- This link steers the middle joint of a prosthetic finger, and stops the finger from bending backward.
- Measured from its rear pin B at (0, 0), finger straight, x to the tip and y out of the back, the front pin D is at (66.3, 3.5).
- Both pins have hardened 3.9 mm journals, with 3.25 mm from shoulder to head. A 0.3 mm washer takes part of that.
- The link must arch over the stump.
- When the finger is straight, its back edge near B rests on a bracket shoulder: a flat rising at 54°, 2.25 mm from B.
- The stump's ring works beside its inner face near x = 45.
- Loads: 4.2 N m at that shoulder with a bag on the fingers, which puts 800 N on B; 170 N of push in a pinch.
- Sweat and rinsing. 400 a year.

At the shoulder, 4.2 N m on a section of 3 × 4.5 mm gives 4.2 / 10.1 mm³ = 416 MPa. The eye at B, with 800 N on it, is worse off. Hardened 420 at 42 HRC yields at 1100 MPa and wears well on hard pins.

The link is flat, so its arched outline is laser-cut from 3 mm sheet. Its depth of 4.5 mm puts the back edge 2.25 mm from B, flush on the stop. The eye at B is 6.8 mm across, with 1.4 mm of wall round the 4 mm bore. At D, which carries far less, 5.8 mm is enough.

Both eyes are faced to 2.8 mm, so sheet tolerance does not reach the 0.15 mm of end play, and are reamed before hardening. A band 5 mm wide and 0.3 mm deep crosses the inner face beside the ring. Outer edges are rounded at 0.5 mm.

CAD program (build123d, mm):

```python
"""Rocker bar. Its origin is pin B, with the inner face at z = 0.

The pins, the path and RELIEF_X are given in the digit's frame, which starts at the head of the finger's swivel: there pin B is at (9.2, -5.9).
"""

import math
from build123d import *

LINK = 3  # thickness of every link
BAR_DEPTH = 4.5
EYE_R, EYE_BLEND, CORNER_R = 2.9, 2.1, 0.8
STOP_EYE_R = 3.4  # a rocker bar's eye at pin B, under the bracket's shoulder, takes the force of the open stop
EDGE_R = 0.5  # polished edges
RELIEF_X, RELIEF_WIDTH, RELIEF_DEPTH = 54.5, 5, 0.3  # a shallow band across a rocker bar's inner face, beside the ring
M25 = 2.5
EYE_D, EYE_LEAD = 4, 0.2  # eyes are reamed
EYE_LENGTH, SPOT_D = 2.8, 7  # an eye is faced to length, so the sheet's tolerance stays out of the end play
GAP = 0.3
SHANK_D = 3
RIVET_D = 3.8  # a short shank is then riveted flush into a countersink
PILOT = 0.5
SIDE_Z, LUG_Z = 7, 0.5  # the faces that the rocker bar and the drive bar lie against
ROCKER_Z = SIDE_Z + GAP
DRIVE_Z = LUG_Z - GAP - LINK
PIN_A = (15.6, -2.9)  # bracket: drive bar
PIN_B = (9.2, -5.9)  # bracket: rocker bar
PIN_C = (79.3, -7.8)  # middle link: drive bar
PIN_D = (75.5, -2.4)  # middle link: rocker bar
PIN_E = (73.5, -10.3)  # drive bar and distal rocker
PIN_F, PIN_G = (102.8, -8.7), (99, -2.7)  # carrier: middle link, distal rocker
ROCKER_PATH = [PIN_B, (25.5, 16.6, 17), (52, 9.2, 25), (74, 15.4, 8), PIN_D]
SUNK_PINS, SCREWED = ("Knuckle pin", "Hinge pin"), "Hinge bush"
FINGER_HINGES = [
    ("A", PIN_A, LUG_Z, -1, "bracket", "drive bar", "Knuckle pin"),
    ("B", PIN_B, SIDE_Z, 1, "bracket", "rocker bar", "Long pin"),
    ("C", PIN_C, LUG_Z, -1, "middle link", "drive bar", "Hinge pin"),
    ("D", PIN_D, SIDE_Z, 1, "middle link", "rocker bar", "Long pin"),
    ("E", PIN_E, DRIVE_Z, -1, "drive bar", "distal rocker", "Hinge pin"),
    ("F", PIN_F, DRIVE_Z + LINK, 1, "tip", "middle link", "Tip pin"),
    ("G", PIN_G, DRIVE_Z, -1, "tip", "distal rocker", "Hinge pin"),
]


def turn_of(a, b):
    """The direction from a to b, in degrees."""
    return math.degrees(math.atan2(b[1] - a[1], b[0] - a[0]))


def band(path, depth):
    """A strip of even depth along a path."""
    with BuildSketch() as strip:
        with BuildLine():
            FilletPolyline([c[:2] for c in path], radius=[c[2] for c in path[1:-1]])
            offset(amount=depth / 2)
        make_face()
    return strip.sketch


def blended(sketch, radius=EYE_BLEND):
    """The sketch with its hollow corners blended and its sharp ones rounded."""
    with BuildSketch() as shape:
        add(sketch)
        offset(amount=radius)
        offset(amount=-radius - CORNER_R)
        offset(amount=CORNER_R)
    return shape.sketch


def link_outline(path, depth, tail=None, first_r=EYE_R):
    """A bar with an eye at each end. tail: a further eye beyond its last."""
    with BuildSketch() as shape:
        add(band(path, depth))
        for pin, radius in ((path[0], first_r), (path[-1], EYE_R)):
            with Locations(pin):
                Circle(radius)
        if tail:
            with Locations(Pos((Vector(path[-1]) + Vector(tail)) / 2)):
                SlotCenterToCenter(math.dist(path[-1], tail), 2 * EYE_R, rotation=turn_of(path[-1], tail))
    return blended(shape.sketch)


def flat_edges(part):
    """The outer edges of a link's two flat faces."""
    faces = part.faces().filter_by(Axis.Z).sort_by(Axis.Z)
    return [*faces[0].outer_wire().edges(), *faces[-1].outer_wire().edges()]


def seen_from(place, point):
    """A point of a digit's frame in the XY plane of that place."""
    return tuple((place.inverse() * Pos(point)).position)[:2]


def path_from(place, path):
    return [(*seen_from(place, c[:2]), *c[2:]) for c in path]


def seat(frame, pin, z, side):
    """A place on a face beside a pin, with +z toward the screw's head."""
    return frame * Pos(*pin, z) * Rot(0 if side > 0 else 180, 0, 0)


def holes_of(hinges, link, origin):
    """A link's hinge holes about its origin, as (mouth, diameter, diameter at the mouth): its eyes, the seats of its pins or screws, and the rivets' countersinks."""
    frame, own = origin.inverse(), [(pin, z, side, kind) for _, pin, z, side, fast, _, kind in hinges if fast == link]
    eyes = [(seat(frame, pin, z + side * (GAP + EYE_LENGTH), side), EYE_D, EYE_D + 2 * EYE_LEAD) for _, pin, z, side, _, eyed, _ in hinges if eyed == link]
    seats = [(seat(frame, pin, z, side), *((M25, EYE_D) if kind == SCREWED else (SHANK_D, SHANK_D + 2 * EYE_LEAD))) for pin, z, side, kind in own]
    sinks = [(seat(frame, pin, z - side * LINK, -side), SHANK_D, RIVET_D) for pin, z, side, kind in own if kind in SUNK_PINS]
    return eyes + seats + sinks


def eyes_of(holes):
    return [mouth for mouth, d, _ in holes if d == EYE_D]


def spot_faces(places, d=SPOT_D):
    """Faces the piece in hand at these places."""
    with Locations(places):
        Cylinder(d / 2, LINK, align=(Align.CENTER, Align.CENTER, Align.MIN), mode=Mode.SUBTRACT)


def hinge_holes(holes):
    """Cuts the piece in hand: a thread has a pilot for its bush, the other holes are countersunk."""
    depth = SIDE_Z - LUG_Z + 1
    for mouth, d, wide in holes:
        with Locations(mouth):
            if d == M25:
                CounterBoreHole(d / 2, wide / 2, PILOT, depth)
            else:
                CounterSinkHole(d / 2, wide / 2, depth, 90)


ROCKER_AT = Pos(*PIN_B, ROCKER_Z)
ROCKER_HOLES = holes_of(FINGER_HINGES, "rocker bar", ROCKER_AT)


def flat_link(side, holes):
    """A link of one thickness, with faced eyes."""
    with BuildPart() as link:
        extrude(side, amount=LINK)
        fillet(flat_edges(link.part), EDGE_R)
        spot_faces(eyes_of(holes))
        hinge_holes(holes)
    return link.part


def plain_outline(path, depth, first_r=EYE_R):
    """The side of a link about its first pin."""
    return link_outline(path_from(Pos(path[0]), path), depth, first_r=first_r)


def rocker_outline():
    return plain_outline(ROCKER_PATH, BAR_DEPTH, STOP_EYE_R)


with BuildPart() as bar:
    add(flat_link(rocker_outline(), ROCKER_HOLES))
    with Locations((RELIEF_X - PIN_B[0], 0)):
        Box(RELIEF_WIDTH, 60, 2 * RELIEF_DEPTH, mode=Mode.SUBTRACT)

result = bar.part
```
